Two button cells power a small toy, and each needs a sprung contact on its upper face.
- The cell lies flat under a plastic shelf 1.0 mm thick, pushed up against it by about 1 N from below. The contact must push back with less than that, but with 0.3 N or more.
- The contact sits on the shelf's top, on a plastic peg 1.4 mm across that can be headed over it, to a head 2.6 mm across. The peg is 4.0 mm to the side of the cell's axis.
- A window in the shelf, 5.6 x 3 mm, starts 1.7 mm from the peg and runs toward and past the axis.
- The contact face of the cell can be as small as 9 mm across.
- A lead 0.4 mm thick is soldered to the side away from the window.
- Current is 0.17 A at most in use. One million a year.

One strip can be mounting, spring and solder tag together. It is stamped and bent from 0.12 mm stainless 301, which stays springy at this thickness, and nickel plated for contact and solder.

The pad is 3 x 3.8 mm with a 1.5 mm hole, and the peg is headed over it. From the pad a tongue 2.4 mm wide slopes down through the window at 14 degrees. It ends in a heel bent up by 35 degrees, so the cell, which comes up from below, meets a round edge. The heel touches about 2 mm past the cell's axis, well inside the 9 mm face.

Before fitting, the tongue is bent 4 degrees further, about 0.3 mm at the heel. With EI = 67 N mm² and 4.7 mm of free length, from the edge of the peg's head to the heel, the force is 3 x 67 x 0.29 / 4.7³ = 0.56 N, between the two limits.

On the other side a lug 1.8 mm long stands upright, where an iron can reach it.

The model, in build123d:

```python
"""Cell contact."""

import math
from build123d import *

LOW = (Align.CENTER, Align.CENTER, Align.MIN)
WELL_TOP_Z = 0.5
CEILING_Z = 1.5
STRIP_T, STRIP_R, PAD_L, WING_L, HEEL_ANGLE, HEEL_L = 0.12, 0.75, 3.6, 3, 35, 0.6  # PAD_L is the flat length between the bends, WING_L that of the wide pad
CONTACT_W = 2.4
CONTACT_SPAN = 3.8
LUG_L = 1.8
CONTACT_ANGLE = 14
PEG_D = 1.4
PEG_PLAY = 0.1


def tongue_length(rise, angle):
    """The straight between root and heel that brings the heel to its cell."""
    return (rise - (2 * STRIP_R + STRIP_T) * (1 - math.cos(math.radians(angle)))) / math.sin(math.radians(angle))


CONTACT_TONGUE = [(-CONTACT_ANGLE, tongue_length(CEILING_Z - WELL_TOP_Z, CONTACT_ANGLE)), (HEEL_ANGLE, HEEL_L)]
CONTACT_LUG = [(90, LUG_L)]


def half_strip(width, bends):
    """A strip from the middle of its pad outward, along x."""
    with BuildPart() as strip:
        with BuildLine(Plane.XZ) as middle:
            run = Line((0, STRIP_T / 2), (PAD_L / 2, STRIP_T / 2))
            for angle, length in bends:
                arc = JernArc(run @ 1, run % 1, STRIP_R + STRIP_T / 2, angle)
                run = Line(arc @ 1, arc @ 1 + (arc % 1) * length)
        with BuildSketch(Plane.YZ):
            Rectangle(width, STRIP_T, align=(Align.CENTER, Align.MIN))
        sweep(path=middle.wire())
    return strip.part


with BuildPart() as contact:
    add(half_strip(CONTACT_W, CONTACT_TONGUE))
    add(half_strip(CONTACT_W, CONTACT_LUG), rotation=(0, 0, 180))
    Box(WING_L, CONTACT_SPAN, STRIP_T, align=LOW)
    Cylinder((PEG_D + PEG_PLAY) / 2, STRIP_T, align=LOW, mode=Mode.SUBTRACT)

result = contact.part
```
